A robot's handle needs the piece that the finger presses to work a small tact switch. Put z = 0 at the top of the switch's stem at rest, on the button's axis. The stem is 2 mm across, moves 0.25 mm and needs 5.2 N. The cap above has a 19.7 mm hole. Its underside round the hole is at z = 1.9 and its outer surface at about z = 4.6. Two soft foam columns, 10 mm across and centred 12 mm either side of the axis, would reach z = 1.8 if left free. They push the piece up. It must not touch the switch at rest, must not fall out through the cap, and should look like polished metal. Hands may be wet. Make 50,000 a year.

The button is 19.3 mm across, which leaves 0.2 mm all round in the hole. A flange 22.1 mm across and 1 mm thick catches under the cap, so the foam can't push it out. The flange's lower face is at z = 0.9, so the foam stays squeezed by 0.9 mm and holds the button up.

A central pin 2.8 mm across ends at z = 0.3. That gives 0.3 mm of free travel before the switch's own 0.25 mm, and the foam's pressure never rests on the stem. The pin is wider than the stem, so a little sideways play doesn't matter.

The top is dished by 0.5 mm so that a finger finds it. The piece is hollow, with a skirt about 1.5 mm thick. It is moulded in ABS, which takes chrome well. But a solid pin would spoil the look: it would be 3 mm across at its root, under a top only 1.5 mm thick, so the plastic would sink over it and the chrome would show a dimple in the middle of the dish. So the pin is a cross of two ribs, 0.6 mm thick at the root. Even where they cross they measure only 0.85 mm from corner to corner, 57% of the top's thickness.

The part in CadQuery (millimetres):

```python
"""Power button. The top of the switch's stem at rest, the brief's z = 0, is at z = 99.4 here."""

import cadquery as cq
import math

THIN = 2.0
HEIGHT = 104.0
BUTTON_D = 19.3
BUTTON_FLANGE_Z = 101.3
BUTTON_PLAY = 0.3
SWITCH_H = 1.5
KEY_BOARD_Z = 96.3
BOARD_T = 1.6
PIN_RIB, FLUTE = 0.55, 2.0  # the ribs' thickness at the pin's tip, 0.6 at the root; the flutes reach past the pin

r, low, pusher = BUTTON_D / 2, BUTTON_FLANGE_Z - 1, KEY_BOARD_Z + BOARD_T + SWITCH_H + BUTTON_PLAY
dish_r = ((r - 0.8) ** 2 + 0.5**2) / (2 * 0.5)  # the hollow top is level at the axis
mid = (r - 0.8) / 2

button = (
    cq.Workplane("XZ")
    .moveTo(0, HEIGHT - 0.5)
    .threePointArc((mid, HEIGHT - 0.5 + dish_r - math.sqrt(dish_r**2 - mid**2)), (r - 0.8, HEIGHT))
    .lineTo(r, HEIGHT - 0.4)
    .lineTo(r, BUTTON_FLANGE_Z)
    .lineTo(r + 1.4, BUTTON_FLANGE_Z)
    .lineTo(r + 1.4, low)
    .lineTo(r - 1.4, low)
    .lineTo(r - 1.5, HEIGHT - THIN)
    .lineTo(1.5, HEIGHT - THIN)
    .lineTo(1.4, pusher)
    .lineTo(0, pusher)
    .close()
    .revolve(360, (0, 0, 0), (0, 1, 0))
)

# four flutes leave the pin a cross, or the top would sink over it
flutes = (
    cq.Workplane("XY", origin=(0, 0, pusher))
    .rarray(FLUTE + PIN_RIB, FLUTE + PIN_RIB, 2, 2)
    .rect(FLUTE, FLUTE)
    .extrude(HEIGHT - THIN - pusher, taper=0.6)
)

result = button.cut(flutes)
```
